A micro servo needs a floor that protects its circuit board and lets the lead out. Sizes in mm from the middle of the base, z up.
- It meets the case at z 5, where its outline is 22.8 × 12.3 and the case's is 23 × 12.5. The case has a slot at (10.15, 4.85) and a round hole at (−10.15, −4.85), both 1.07 wide and at least 1.4 deep.
- Screws, 1 mm with heads 2 across and 0.7 high, enter from below at the other two corners. Heads seat at z 0.8 and stay within the base.
- The board's underside is at z 2.15, its long edges at y ±4.8. Parts hang 0.7 below it.
- The motor stands over the board, its axis at (−6.2, 0), and comes down to z 2.95. It is 10 across, with flats 8 apart along x.
- A trimmer at (2.4, −2.6) needs 1.3 of depth under the board over 4.2 × 3.6, and a screwdriver must reach its 3 mm rotor.
- At +x the case's tongue comes down to z 1.05. It is 6 wide at z 5, its sides close in by 3°, and it presses the lead on this cover.
- 300,000 a year; the mould has no slides; dry rooms.

With no slides, the lead can't have a closed hole. I make an injection-moulded ABS tray whose end wall has a notch open to the rim, 0.1 mm wider a side than the tongue and leaning with it. The notch ends level with the 1.05 mm floor, which backs the lead.

Parts under the board end at z 1.45, 0.4 mm above the floor. Four ledges reach in to y ±4.2 and stop 0.35 mm below the board, so after a knock they catch its edges before the 0.7 mm parts touch down.

The trimmer gets a 3.4 mm hole for the screwdriver and a well 4.4 × 3.8 mm, 0.6 mm deep, which brings its depth to 1.7 mm. That leaves 0.4 mm under the trimmer, so here too the ledges catch the board first. A well of 0.25 mm would give the 1.3 mm that the trimmer needs, but with only 0.05 mm to spare, and a knock would land the trimmer in it. The floor under the well is 0.45 mm thick. Square reliefs, 0.8 mm deep, sink the screw heads 0.1 mm inside the base. Pegs of 1.05 mm, 1.2 mm long with chamfered tips, stand at the two free corners.

CAD program (CadQuery, mm):

```python
"""Bottom cover."""

import math
import cadquery as cq

LENGTH, WIDTH = 22.8, 12.3  # at the rim, where the middle case is 23 x 12.5
CORNER, EDGE = 0.7, 0.25  # upright corners, outer edges
WALL, DRAFT, INSIDE_R, FLOOR_R = 1.05, 0.5, 0.35, 0.3
LOW_SEAM = 5
DECK = 16
RIB_THICK, RIB_PROUD = 0.6, 0.15  # upright ribs on the first pair of ledges
POST_X, POST_Y, POST_R, POST_CORNER = 10.15, 4.85, 1.25, 0.6  # corner posts
SCREW_CORNERS = [(POST_X, -POST_Y), (-POST_X, POST_Y)]
PEG_CORNERS = [(POST_X, POST_Y), (-POST_X, -POST_Y)]
PEG_D, PEG_LONG, PEG_POST_R = 1.05, 1.2, 0.85  # pegs locate both covers on the middle case
SCREW_HOLE = 1.1
RELIEF, RELIEF_DEEP = 2.35, 0.8  # square relief for a screw's head
TONGUE_WIDE, TONGUE_PLAY, TONGUE_LEAN = 6, 0.1, 3  # the middle case's tongue closes the bottom cover's notch over the lead; its sides lean by these degrees
LEDGE_XS, LEDGE_THICK, LEDGE_Y, LEDGE_PLAY = (-2.9, 5.5), 0.7, 4.2, 0.35
LEAD_IN = 0.3
MESH_1_CENTRES, MESH_4_CENTRES = 5.6, 6  # centre distances of the gear meshes: they place the motor
OUTPUT_X = 5.4
PIN_X = OUTPUT_X - MESH_4_CENTRES
MOTOR_X = PIN_X - MESH_1_CENTRES
MOTOR_D = 10
MOTOR_LONG = 12
MOTOR_Z = DECK - WALL  # the can's front bears on the deck
POCKET_PLAY = 0.1
BOARD_THICK = 0.8
BOARD_Z = MOTOR_Z - MOTOR_LONG - BOARD_THICK
TRIMMER_X, TRIMMER_Y = 8.6, -2.6  # the trimmer for the stop point, on the underside
TRIMMER_HOLE, TRIMMER_WELL, TRIMMER_WELL_DEEP = 3.4, (4.4, 3.8), 0.6  # the floor's hole for the TC33X trimmer's 3 mm rotor and the screwdriver, and the well for its base, so deep that the ledges catch the board first


def level(z):
    return cq.Workplane("XY", origin=(0, 0, z))


def lean(height):
    """What the draft takes off a side over this height."""
    return height * math.tan(math.radians(DRAFT))


def drafted(plan, start, end):
    """The sketch plan as a body from height start to height end, toward which it narrows by the draft."""
    return level(start).placeSketch(plan).extrude(end - start, taper=DRAFT)


def outline():
    return cq.Sketch().rect(LENGTH, WIDTH).vertices().fillet(CORNER)


def room(start, end):
    """The room inside the walls and corner posts, from a seam at height start to its floor at height end."""
    x, y = LENGTH / 2 - WALL, WIDTH / 2 - WALL
    screw_x, screw_y = POST_X - POST_R, POST_Y - POST_R
    peg_x, peg_y = POST_X - PEG_POST_R, POST_Y - PEG_POST_R
    half = [(x, -screw_y), (x, peg_y), (peg_x, peg_y), (peg_x, y), (-screw_x, y), (-screw_x, screw_y)]
    points = half + [(-px, -py) for px, py in half]
    plan = (
        cq.Sketch()
        .polygon(points + points[:1])
        .vertices(cq.selectors.BoxSelector((-POST_X, -POST_Y, -1), (POST_X, POST_Y, 1)))
        .fillet(POST_CORNER)
    )
    return (
        drafted(plan, start, end)
        # upright edges where the posts meet the walls
        .edges()
        .filter(lambda e: e.BoundingBox().zlen > 1 and (abs(e.Center().x) > POST_X or abs(e.Center().y) > POST_Y))
        .fillet(INSIDE_R)
        .faces("<Z")
        .edges()
        .fillet(FLOOR_R)
    )


def tongue(grown=0):
    """The face of the tongue, seen along x; its sides close in downward."""
    foot, slope = WALL, (LOW_SEAM - WALL) * math.tan(math.radians(TONGUE_LEAN))
    half = TONGUE_WIDE / 2 + grown
    return (
        cq.Workplane("YZ")
        .polyline([(-half, LOW_SEAM), (-half + slope, foot), (half - slope, foot), (half, LOW_SEAM)])
        .close()
    )


def make_bottom_cover():
    cover = drafted(outline(), LOW_SEAM, 0).faces("<Z").edges().fillet(EDGE)
    cover = cover.cut(room(LOW_SEAM, WALL))

    # the post beside the motor's rear end is eased
    disc = cq.Sketch().push([(MOTOR_X, 0)]).circle(MOTOR_D / 2 + 2 * POCKET_PLAY)
    bounds = cq.Sketch().rect(LENGTH - 2 * (WALL + FLOOR_R), WIDTH - 2 * (WALL + FLOOR_R))
    eased = drafted(disc, LOW_SEAM, WALL + FLOOR_R).intersect(drafted(bounds, LOW_SEAM, WALL + FLOOR_R))
    cover = cover.cut(eased)

    # ledges under the board's edges
    ledges = (
        level(WALL)
        .pushPoints([(x, side * (LEDGE_Y + WIDTH / 2 - WALL / 2) / 2) for x in LEDGE_XS for side in (1, -1)])
        .rect(LEDGE_THICK, WIDTH / 2 - WALL / 2 - LEDGE_Y)
        .extrude(BOARD_Z - LEDGE_PLAY - WALL, taper=DRAFT)
    )
    cover = cover.union(ledges)

    # upright ribs on the first pair of ledges
    ribs = (
        level(WALL)
        .pushPoints([(LEDGE_XS[0], side * (WIDTH / 2 - WALL)) for side in (1, -1)])
        .rect(RIB_THICK, 2 * RIB_PROUD + 2 * lean(LOW_SEAM - WALL))
        .extrude(LOW_SEAM - WALL, taper=DRAFT)
    )
    cover = cover.union(ribs)

    # hole and well under the trimmer
    trimmer = (MOTOR_X + TRIMMER_X, TRIMMER_Y)
    cover = cover.cut(level(0).moveTo(*trimmer).circle(TRIMMER_HOLE / 2).extrude(WALL))
    well = level(WALL).moveTo(*trimmer).rect(*TRIMMER_WELL).extrude(-TRIMMER_WELL_DEEP).edges("|Z").fillet(INSIDE_R)
    cover = cover.cut(well)

    # notch for the tongue and the lead
    cover = cover.cut(tongue(TONGUE_PLAY).extrude(LENGTH))

    # corner reliefs and holes for the screws
    reliefs = (
        level(0)
        .pushPoints([(math.copysign(LENGTH / 2, x), math.copysign(WIDTH / 2, y)) for x, y in SCREW_CORNERS])
        .rect(2 * RELIEF, 2 * RELIEF)
        .extrude(RELIEF_DEEP)
        .edges("|Z")
        .fillet(RELIEF - LENGTH / 2 + POST_X)
    )
    cover = cover.cut(reliefs)
    cover = cover.cut(level(0).pushPoints(SCREW_CORNERS).circle(SCREW_HOLE / 2).extrude(LOW_SEAM))

    pegs = (
        level(LOW_SEAM)
        .pushPoints(PEG_CORNERS)
        .circle(PEG_D / 2)
        .extrude(PEG_LONG)
        .faces(">Z")
        .edges()
        .chamfer(LEAD_IN)
    )
    return cover.union(pegs)


result = make_bottom_cover()
```
